Four motor leads pass through the hollow axis on which a robot's forearm rolls. The bore round them spins fast and must never touch them.

Datum: front face of the forearm's flange, z 0; the reducer lies toward -z (mm).

- Flange: bore Ø34, three M3 threads on Ø50. It turns with the forearm.
- Spinning bore: at least Ø36 from z -15 to z -91.5, at up to 1,670 rpm.
- In front, the forearm's own bore is Ø70.
- Leads: four of Ø6, which twist by 180° either way. Their plugs, 12 × 20 × 16, are already on and must pass.
- In front, a clip on the forearm holds the leads on the axis. Behind the spinning bore they bend off into a coil, whose far end is clipped to the elbow and doesn't roll.
- 300 a year.

The guard has to be a thin tube fixed to the slow side, with the fast bore turning round it. I turn it from 6061-T6 and anodise it, which gives the leads a hard, smooth surface to slide on.

Outside it is Ø33.8. That slips into the flange's Ø34 bore and leaves 1.1 mm all round in the spinning one. The Ø30 bore leaves a 1.9 mm wall and passes a plug, whose largest end measures √(20² + 16²) = 25.6 mm across its corners.

The tube is 100 mm long, so it ends 8.5 mm past the spinning parts. In front a Ø58 rim, 4 mm thick, takes three M3 screws and fits inside the forearm's bore. The front mouth flares by 2 mm, which keeps its edge off the leads; they run straight on from there to their clip.

The leads bend at the rear mouth, and there the tube turns against them. A 0.5 mm chamfer would leave corners that can chafe through their jackets, so the rear edge of the bore has a 1 mm radius, which I polish before anodising. With the 0.5 mm chamfer outside, that still leaves 0.4 mm of the 1.9 mm wall flat.

CAD program (FreeCAD, mm):

```python
"""Cable sleeve. Keeps the wrist's leads off the spinning bore of J4"""

import math

import FreeCAD as App
import Part
from FreeCAD import Vector

LEAD = 0.5  # lead-in chamfer of bores and spigots
CLEAR = {3: 3.4, 4: 4.5, 5: 5.5, 6: 6.6, 8: 9, 10: 11, 12: 13.5}


def circle_of(pcd, count, start=0.0, x=0.0, y=0.0):
    turns = [math.radians(start + 360 * k / count) for k in range(count)]
    return [(x + pcd / 2 * math.cos(t), y + pcd / 2 * math.sin(t)) for t in turns]


SLEEVE, SLEEVE_SCREWS = (34, 30, 100), circle_of(50, 3, 60)  # outside, bore and length


def half_section(points):
    """A closed outline through (u, v) or (u, v, corner radius)."""
    corners = [Vector(p[0], 0, p[1]) for p in points]
    bends = []
    for k, p in enumerate(points):
        corner = corners[k]
        if len(p) > 2:
            r = p[2]
            back = (corners[k - 1] - corner).normalize()
            ahead = (corners[(k + 1) % len(corners)] - corner).normalize()
            half = back.getAngle(ahead) / 2
            start = corner + back * (r / math.tan(half))
            middle = corner + (back + ahead).normalize() * (r / math.sin(half) - r)
            end = corner + ahead * (r / math.tan(half))
            bends.append((start, middle, end))
        else:
            bends.append((corner,))
    edges = []
    for bend, following in zip(bends, [*bends[1:], bends[0]]):
        if len(bend) > 1:
            edges.append(Part.Arc(*bend).toShape())
        edges.append(Part.LineSegment(bend[-1], following[0]).toShape())
    return Part.Face(Part.Wire(edges))


def holes(z, points, d, depth):
    return [Part.makeCylinder(d / 2, depth, Vector(x, y, z - depth)) for x, y in points]


def turned(outside, bore):
    return half_section([*outside, *bore[::-1]]).revolve(Vector(0, 0, 0), Vector(0, 0, 1), 360)


def rise(r, z, way=1):
    """The lead-in at the start (1) or the end (-1) of a diameter."""
    return [(r - LEAD, z), (r, z + way * LEAD)][::way]


SLEEVE_RIM = (58, 4)
MOUTH_R = 1  # rounds the bore's rear edge, where the leads bend and rub; polished before anodising
SLEEVE_SHAPE = (
    [*rise(SLEEVE[0] / 2 - 0.1, -SLEEVE[2]), (SLEEVE[0] / 2 - 0.1, 0), (SLEEVE_RIM[0] / 2, 0), *rise(SLEEVE_RIM[0] / 2, SLEEVE_RIM[1], -1)],
    [(SLEEVE[1] / 2, -SLEEVE[2], MOUTH_R), (SLEEVE[1] / 2, SLEEVE_RIM[1] - 2), (SLEEVE[1] / 2 + 2, SLEEVE_RIM[1])],
)

sleeve = turned(*SLEEVE_SHAPE)
sleeve = sleeve.cut(holes(SLEEVE_RIM[1], SLEEVE_SCREWS, CLEAR[3], SLEEVE_RIM[1]))

result = sleeve.removeSplitter()
Part.show(result)
```
